Both sides of a phone gimbal's hinge show bolt ends and springs, which need a smooth cover that keeps out lint and fingers. Datum: the link's middle, z outward along the bolts.

- Two bolts 8.5 mm apart. On one side 8 mm disc springs and bolt heads reach z 10.7; on the other, nuts and tips reach 10.1. The same cover must fit both.
- The link offers two ribs between the bolts, ending at z 10.8 and reaching 4.8 mm either side of the bolts' centreline.
- Steel ears turn under the cover with their outer faces at z 6.9 and corners 5.6 mm from the bolts' centres.
- The arms are cut away to a radius of 6.3 round each bolt.
- Nothing may stand beyond z 13.
- It carries no load but knocks in a bag.
- Quantity: 600,000 a year, two per product.

Knocks in a bag are the only load, so I choose black polycarbonate for its toughness and mould it as a shallow oblong cup.

The outline is 20.7 x 12.2 mm with 6.1 mm round ends, which leaves 0.2 to the arms. The walls are 1.2 mm; the roof is 1.2 round its rim and 1.0 under the inset face. The cavity reaches z 10.8, so the roof rests on the link's ribs and is bonded there, 0.1 clear of the bolt heads. The 8 mm discs have room inside as well, which lets one cap serve both sides.

The open edge stops at z 7.2. The ears' corners swing wider than the cavity, so the cap must end above them, and it does by 0.3 mm. The outer edge is rounded by 1 mm, and the face is inset by 0.2.

The model, in OpenSCAD:

```openscad
// Hinge cap.

$fn = 96;

DRAFT = 1;
SKIN = 1.2;
PITCH = 8.5;
CAP_R = 6.1;
CAP_IN = 7.2;
CAP_OUT = 12;
FILLET = 1;
eps = 0.01;

// A slot-shaped prism from height z, narrowing along its extrusion; h < 0 goes down.
// Its sides run on past the starting face by over.
module block(z, w, l, h, taper = DRAFT, over = 0) {
    hull()
        for (x = [-1, 1] * (w - l) / 2)
            translate([x, 0, z])
                rotate([h < 0 ? 180 : 0, 0, 0])
                    translate([0, 0, -over])
                        cylinder(h = abs(h) + over,
                                 r1 = l / 2 + over * tan(taper),
                                 r2 = l / 2 - abs(h) * tan(taper));
}

// Half section of a drafted round end with its top edge filleted.
module end_profile() {
    zc = CAP_OUT - FILLET;
    rc = CAP_R - (zc - CAP_IN) * tan(DRAFT) - FILLET / cos(DRAFT);
    steps = 24;
    polygon(concat(
        [[0, CAP_IN], [CAP_R, CAP_IN]],
        [for (i = [0 : steps])
            let (a = DRAFT + (90 - DRAFT) * i / steps)
            [rc + FILLET * cos(a), zc + FILLET * sin(a)]],
        [[0, CAP_OUT]]
    ));
}

module cap() {
    difference() {
        hull()
            for (x = [-1, 1] * PITCH / 2)
                translate([x, 0, 0])
                    rotate_extrude()
                        end_profile();

        // inset face
        block(CAP_OUT, PITCH + 2 * CAP_R - 3.2, 2 * CAP_R - 3.2, -0.2, 45, over = eps);

        block(CAP_IN, PITCH + 2 * (CAP_R - SKIN), 2 * (CAP_R - SKIN),
              CAP_OUT - CAP_IN - SKIN, over = eps);
    }
}

cap();
```
